Background: a drone's satellite receiver sits in a dish-shaped tray on a mast, and needs a cover that radio signals pass through.

Requirements, from the centre of the tray's underside, y towards the tail:
- Meets the tray's rim at z = 13 mm. The rim is a trapezium 104 mm long, 62 wide in front and 116 at the back, with 20 mm corner radii.
- Clears the receiver: 44 × 50 mm from z = 8 to 15, then 35 × 35 up to z = 22.
- Held from below by three M3 × 6 screws through the tray's 1.2 mm floor, at (0, -33) and (±29, 29). It comes off for service, so the threads must last.
- Sun, wind and handling; 60 a year.

The cover must let satellite signals through and have a smooth domed shape, so it is printed in tough resin and painted. At this number a mould wouldn't pay.

The dome closes 36 mm above the tray's underside with a roof 1.2 mm thick. Its inside is at about 34.8 mm, so there are nearly 13 mm of air over the receiver.

Three bosses 8 mm across hang from the roof right down to the tray's floor. The screws therefore clamp floor against boss, and don't pull the thin rim down. The bosses stand outside the receiver's outline. Resin threads would wear with repeated opening, so each boss has a 4.1 mm hole, 4 mm deep, for a threaded M3 insert. The insert is bonded, because this resin doesn't melt. A 3.4 mm hole runs 2 mm further for the screw's end.

CAD program (FreeCAD, mm):

```python
"""Antenna cap."""

import math
import FreeCAD as App
import Part
from FreeCAD import Vector

M3_CLEAR = 3.4
ANTENNA_SCREWS, ANTENNA_BOSS_D, INSERT = [(0, -33), (-29, 29), (29, 29)], 8, (4, 4)  # resin doesn't melt, so the inserts are bonded
ANTENNA_SEAM = 13
ANTENNA_WALL = 1.2
ANTENNA_PLAN, ANTENNA_CORNER = [(31, -52), (58, 52)], 20
ANTENNA_ROWS = [(0, 0.8), (3, 0.9), (8, 0.97), (14, 1), (22, 0.99), (29, 0.94), (34, 0.85), (36, 0.76)]  # height, share of the plan


def outline(half, corner, share, z):
    """A flat shape, symmetric about x = 0, with round corners."""
    points = [Vector(x * share, y * share, z) for x, y in half + [(-x, y) for x, y in half[::-1] if x]]
    radius = corner * share
    arcs = []
    for i, point in enumerate(points):
        back = (points[i - 1] - point).normalize()
        ahead = (points[(i + 1) % len(points)] - point).normalize()
        angle = back.getAngle(ahead) / 2
        reach = radius / math.tan(angle)
        middle = (back + ahead).normalize() * (radius / math.sin(angle) - radius)
        arcs.append((point + back * reach, point + middle, point + ahead * reach))
    edges = []
    for i, arc in enumerate(arcs):
        edges.append(Part.LineSegment(arcs[i - 1][2], arc[0]).toShape())
        edges.append(Part.Arc(*arc).toShape())
    return Part.Wire(edges)


def antenna_body(inset):
    top = ANTENNA_ROWS[-1][0]
    sections = [outline(ANTENNA_PLAN, ANTENNA_CORNER, share - inset / 40, inset + z * (1 - 2 * inset / top)) for z, share in ANTENNA_ROWS]
    return Part.makeLoft(sections, True, False, False, 8)


outer, inner = antenna_body(0), antenna_body(ANTENNA_WALL)
cap = outer.cut(inner)
cap = cap.cut(Part.makeBox(200, 200, ANTENNA_SEAM + 10, Vector(-100, -100, -10)))

spots = [Vector(x, y, ANTENNA_WALL) for x, y in ANTENNA_SCREWS]
bosses = [Part.makeCylinder(ANTENNA_BOSS_D / 2, ANTENNA_ROWS[-1][0] - 1.5 * ANTENNA_WALL, spot) for spot in spots]
cap = cap.multiFuse(bosses).removeSplitter()
for spot in spots:
    cap = cap.cut(Part.makeCylinder(INSERT[0] / 2 + 0.05, INSERT[1], spot))
    cap = cap.cut(Part.makeCylinder(M3_CLEAR / 2, INSERT[1] + 2, spot))

result = cap
Part.show(result)
```
